Tablets are tested in stirred glass vessels, and this blade does the stirring. USP 711 sets its outline: 74.5 mm wide at the top, 42 mm at the bottom, 19 mm high, with ends of 41.5 mm radius; the thickness may be 3 to 5 mm. It is fixed upright across the end of a 9.525 mm stainless shaft, centred on its axis, with its lower edge level with the shaft's end. The shaft can be slotted to suit. It runs at up to 300 rpm in dilute acid at 37 °C. If it jams, the drive can put 2.4 N m on it. There must be no crevice that holds residue. Twelve go into each machine, 1,800 a year.

The outline is given, so the choices are thickness, material and how the blade meets the shaft. I take 3.42 mm sheet, inside the 3 to 5 mm band with room for polishing. The material is 316, which stands the acid and welds to a stainless shaft.

The profile is laser-cut flat and needs no bending. The blade stays one piece through the middle, without hole or notch, so it passes right through a slot in the shaft. It is welded there and polished afterwards, which closes the crevice that screws or a press fit would leave.

If one wing catches, 2.4 N m gives 2.1 N m at the edge of the shaft. On a 19 x 3.42 mm section that is about 57 MPa, well below the steel's yield of some 200 MPa. The cut edges are tumbled before welding.

The part in FreeCAD (millimetres):

```python
"""Paddle blade, drawn lying flat: the shaft's axis runs along y, the lower edge is on y = 0 and one face on z = 0."""

import math

import FreeCAD as App
import Part
from FreeCAD import Vector

BLADE_TOP, BLADE_LOW, BLADE_H, BLADE_T, BLADE_R = 74.5, 42, 19, 3.42, 41.5

low_left = Vector(-BLADE_LOW / 2, 0, 0)
low_right = Vector(BLADE_LOW / 2, 0, 0)
top_right = Vector(BLADE_TOP / 2, BLADE_H, 0)
top_left = Vector(-BLADE_TOP / 2, BLADE_H, 0)

# The sides bulge outwards: middle point of each arc
chord = top_right - low_right
sagitta = BLADE_R - math.sqrt(BLADE_R**2 - (chord.Length / 2) ** 2)
outward = Vector(chord.y, -chord.x, 0).normalize()
mid_right = (low_right + top_right) * 0.5 + outward * sagitta
mid_left = Vector(-mid_right.x, mid_right.y, 0)

profile = Part.Wire([
    Part.LineSegment(low_left, low_right).toShape(),
    Part.Arc(low_right, mid_right, top_right).toShape(),
    Part.LineSegment(top_right, top_left).toShape(),
    Part.Arc(top_left, mid_left, low_left).toShape(),
])
blade = Part.Face(profile).extrude(Vector(0, 0, BLADE_T))

result = blade
Part.show(result)
```
